- Carries a servo motor's rotor and drives the machine. Datum: flange face; lengths run rearward.
- Drive end: 24 k6 from −50 to 0; key 8 x 7 x 45 from −52; M8 thread 19 deep; the hub seats on a square shoulder at 0.
- Seal for a 25 shaft, lip near 7.
- Collar, bore 24.97, 15 to 22, pressed on from the front.
- Bearings: bore 25 from 22 to 37; bore 20 from 205 to 219.
- Rotor core: bore 32, 100 to 190, pressed on from the rear; balancing rings 5 long at its ends, bores 38 in front and 31 behind.
- Resolver rotor: bore 9.52, 225 to 241, 2 mm key; M8 x 1 nut behind it.
- 640 N radial at −25, 150 N inward, 30 N m peak, 3,000 rpm.
- 3,000 a year.

Steps rise from both ends to one high point, the 38.06 seat of the front balancing ring. Its rear face at 100 also stops the core. Behind it the seats fall to 32.04, 31.06, 20.01 and 9.5, so each piece slides over the smaller ones to its place.

Loads are modest. Bending at the front bearing is 640 × 54.5 = 34.9 N m, or 23 MPa on 25 mm, and peak torque puts 11 MPa on the 24 mm end, before notch effects. C45 is ample and can be hardened where the seal's lip runs.

That land is 24.95, just under the collar's bore, so the collar passes freely and grips only on the 25.01 journal. The keyway is 4 deep and open at the end, because the key stands 2 beyond it.

The shaft is turned from bar and ground between centres, with a centre hole in each end. A relief 2 wide ends the nut's thread.

The model, in OpenSCAD:

```openscad
/* Shaft. */

$fn = 96;

eps = 0.01;

FINS_Z = 100;
REAR_Z = 190;
LEAD_IN = 0.5;
PITCH = 1.25;  // M8
FRONT_BEARING = [25, 52, 15];
FRONT_BEARING_Z = 22;
COLLAR_L = 7;
REAR_BEARING = [20, 47, 14];
REAR_BEARING_Z = 15;
RESOLVER_L = 16;
RESOLVER_Z = 35;
RESOLVER_BORE = 9.52;
// DIN 6885 A
RESOLVER_KEY = 2;
RESOLVER_KEY_L = 10;
RESOLVER_KEYWAY_DEPTH = 1.2;
SHAFT_D = 24;
SHAFT_L = 50;
END_TAP = 19;
END_SINK_D = 10.5;
KEY_W = 8;
KEY_H = 7;
KEY_L = 45;
KEYWAY_DEPTH = 4;
KEY_PROUD = 2;
KEY_FIT = 0.03;  // the keyways are P9, and grip their keys
SEAL_LAND_D = 24.95;
FRONT_STOP_D = 31;
REAR_STOP_D = 26;
RESOLVER_STOP_D = 14;
FRONT_RING_BORE = 38;
REAR_RING_BORE = 31;
RING_SEAT_L = 6;  // the front ring's seat is also the core's stop
// interference on the diameter; the core's seat is knurled, the collar reamed
BEARING_FIT = 0.01;
PRESS_FIT = 0.04;
RING_FIT = 0.06;
END_D = SHAFT_D + 0.01;
NUT_THREAD = 8;
THREAD_L = 9;
RELIEF_D = 6.5;
RELIEF_W = 2;
TAIL_CENTRE_D = 3;
CORE_BORE = 32;
FRONT_BEARING_END = FRONT_BEARING_Z + FRONT_BEARING[2];
NUT_Z = REAR_Z + RESOLVER_Z + RESOLVER_L;
SHAFT_END = NUT_Z + THREAD_L;
RESOLVER_SHAFT_D = RESOLVER_BORE - 0.02;
RESOLVER_KEY_Z = REAR_Z + RESOLVER_Z + 2 + RESOLVER_KEY_L / 2;
relief = NUT_Z - RELIEF_W - 0.5;

// [diameter, end]
SHAFT_STEPS = [
    [END_D, 0],
    [SEAL_LAND_D, FRONT_BEARING_Z - COLLAR_L - 0.5],
    [FRONT_BEARING[0] + BEARING_FIT, FRONT_BEARING_END],
    [FRONT_STOP_D, FINS_Z - RING_SEAT_L],
    [FRONT_RING_BORE + RING_FIT, FINS_Z],
    [CORE_BORE + PRESS_FIT, REAR_Z + 0.3],
    [REAR_RING_BORE + RING_FIT, REAR_Z + RING_SEAT_L],
    [REAR_STOP_D, REAR_Z + REAR_BEARING_Z],
    [REAR_BEARING[0] + BEARING_FIT, REAR_Z + REAR_BEARING_Z + REAR_BEARING[2] + 0.5],
    [RESOLVER_STOP_D, REAR_Z + RESOLVER_Z],
    [RESOLVER_SHAFT_D, relief],
    [NUT_THREAD, SHAFT_END]
];

function slope(angle) = tan(angle);

// Full-diameter depth of the core hole under a blind thread.
function drill_depth(pitch, thread) = thread + 3 * pitch;

// A blind tapped hole from z = 0 down: the thread, the rest of the core hole, the drill's point.
module tapped_hole(size, pitch, thread) {
    core = (size - pitch) / 2;
    deep = drill_depth(pitch, thread);
    rotate_extrude()
        polygon([[0, eps], [size / 2, eps], [size / 2, -thread], [core, -thread],
                 [core, -deep], [0, -deep - core / slope(59)]]);
}

// A 60 degree centre from z = 0 down, d wide at its mouth.
module centre(d) {
    depth = d / 2 / slope(30);
    translate([0, 0, -depth])
        cylinder(h = depth + eps, r1 = 0, r2 = d / 2 + eps * slope(30));
}

// A round-ended keyway along z, centred on z, with its floor at x = floor_x.
module keyway(length, width, floor_x, z) {
    translate([floor_x, 0, z])
        rotate([90, 0, 90])
            linear_extrude(KEY_H)
                hull()
                    for (side = [-1, 1])
                        translate([0, side * (length - width) / 2])
                            circle(d = width);
}

function distinct(points) =
    [for (i = [0 : len(points) - 1])
        if (i == 0 || norm(points[i] - points[i - 1]) > 0.001) points[i]];

// [r, z] along the shaft from its drive end, with a lead-in on every step but the square shoulder on which a hub seats
// and the rise of 0.03 from the seal's land to the front journal.
function shaft_outline() =
    let (last = len(SHAFT_STEPS) - 1)
    distinct([
        for (i = [0 : last])
            let (
                d = SHAFT_STEPS[i][0],
                start = i == 0 ? -SHAFT_L : SHAFT_STEPS[i - 1][1],
                end = SHAFT_STEPS[i][1],
                before = i == 0 ? 0 : SHAFT_STEPS[i - 1][0],
                after = i == last ? 0 : SHAFT_STEPS[i + 1][0],
                rise = before == END_D ? 0 : min(before > 0 ? LEAD_IN : 0.8, max(d - before, 0) / 2),
                fall = min(after > 0 ? LEAD_IN : 0.8, max(d - after, 0) / 2)
            )
            each concat(
                rise > 0.1 ? [[d / 2 - rise, start], [d / 2, start + rise]] : [[d / 2, start]],
                fall > 0.1 ? [[d / 2, end - fall], [d / 2 - fall, end]] : [[d / 2, end]]
            )
    ]);

difference() {
    rotate_extrude()
        difference() {
            polygon(concat([[0, -SHAFT_L]], shaft_outline(), [[0, SHAFT_END]]));
            translate([RELIEF_D / 2, relief])
                square([NUT_THREAD - RELIEF_D / 2, RELIEF_W]);
        }

    // centre holes; the one at the drive end is tapped
    translate([0, 0, -SHAFT_L])
        rotate([180, 0, 0]) {
            tapped_hole(8, PITCH, END_TAP);
            centre(END_SINK_D);
        }
    translate([0, 0, SHAFT_END])
        centre(TAIL_CENTRE_D);

    // keyways: the drive end's, which is open, and the resolver's
    keyway(2 * KEY_L, KEY_W - KEY_FIT, SHAFT_D / 2 - KEYWAY_DEPTH, -SHAFT_L - KEY_PROUD);
    keyway(RESOLVER_KEY_L, RESOLVER_KEY - KEY_FIT, RESOLVER_SHAFT_D / 2 - RESOLVER_KEYWAY_DEPTH, RESOLVER_KEY_Z);
}
```
